Six hollow sheet-steel ribs carry the top of a lamp tower. Each needs a piece in both ends that lets it be screwed to a flat plate: 12 a robot, 3,600 a year.

Radii are from the tower's axis. Inside, the rib is a channel open toward the axis. Its outer wall's inner face lies at radius 141 and is 27 mm wide; the side walls spread by 7 degrees each toward the axis. The inside corners have a 1 mm radius, and the sheet is 1 mm thick. The screw is an M5 at radius 128, coming through the plate along the rib. Once the tower is closed, nobody can reach inside with a spanner. A push on the robot's head pulls on the worst screw with about 245 N.

No spanner reaches inside, so the thread has to be in the piece itself. I make it from 5 mm S235, laser cut and tapped M5. That gives six turns of thread, plenty for 245 N.

The outline is a trapezoid that fills the channel: 27 wide at the outer wall and about 33 at the inner edge, following the 7 degree walls. It touches three walls, so it sets itself in place and can be welded along all of them. The corners are rounded by 2 mm, which keeps them off the rib's 1 mm bends.

It is 25 deep, with the thread 13 from the outer edge, near the middle. The shape is symmetrical and flat, so one piece serves both ends of the rib.

The part in build123d (millimetres):

```python
"""Rib end."""

import math
from build123d import *

BOLT_R = 128
RIB_R, RIB_FACE, RIB_FLARE, RIB_T = 142, 28, 7, 1
RIB_END_D, RIB_END_T = 25, 5


def holes(points, d):
    with BuildSketch() as s:
        with Locations(*points):
            Circle(d / 2)
    return s.sketch


x, y = RIB_R - RIB_T, RIB_FACE / 2 - RIB_T / 2
spread = RIB_END_D * math.tan(math.radians(RIB_FLARE))
with BuildPart() as p:
    with BuildSketch() as s:
        Polygon((x - RIB_END_D, -y - spread), (x, -y), (x, y), (x - RIB_END_D, y + spread), align=None)
        fillet(s.vertices(), 2)
        add(holes([(BOLT_R, 0)], 5), mode=Mode.SUBTRACT)  # M5
    extrude(amount=RIB_END_T)

result = p.part
```
